An electronics box on an orchard machine is closed by a removable cover.

- The box has a flat outward rim, 220 × 180 mm outside, round a body of 180 × 140 mm.
- From the rim's centre, M5 nuts sit at (±55, ±81.5) and (±101.5, 0).
- A foam gasket, 3 mm thick, lies on the rim; washers at each screw limit it to 2 mm.
- It must keep out rain and spray, and come off with one key.
- It is handled with bare hands. The shop's deburring drum takes pieces up to 300 mm.
- 100 covers a year.

The gasket seals on a flat rim, so the cover can be a flat sheet. Folded edges would stiffen it but add four bends and corners to close.

I choose 2 mm DC01. Neighbouring screws are at most 110 mm apart, and the washers carry the screws' force, so tightening doesn't dish the sheet round each hole.

The outline follows the rim at 220 × 180 mm, with 10 mm corner radii so that no sharp corner stands out. The six holes are 5.5 mm for M5, which gives 0.25 mm of play all round for the nuts' positions.

Everything is cut in one laser program. The cover fits the drum, where all its edges are rounded at once, and is then powder coated.

The model, in build123d:

```python
"""Lid."""

from build123d import *

BOX_L = 180
BOX_W = 140
BOX_RIM = 20
LID_T = 2
LID_SCREWS = [(x, side * y) for x, y in ((-55, 81.5), (55, 81.5)) for side in (-1, 1)] + [(-101.5, 0), (101.5, 0)]
CLEAR = {3: 3.4, 4: 4.5, 5: 5.5, 6: 6.6, 8: 9, 10: 11, 12: 13.5}


def lid_outline(hole):
    with BuildSketch() as outline:
        RectangleRounded(BOX_L + 2 * BOX_RIM, BOX_W + 2 * BOX_RIM, 10)
        with Locations(*LID_SCREWS):
            Circle(hole / 2, mode=Mode.SUBTRACT)
    return outline.sketch


with BuildPart() as lid:
    extrude(lid_outline(CLEAR[5]), LID_T)

result = lid.part
```
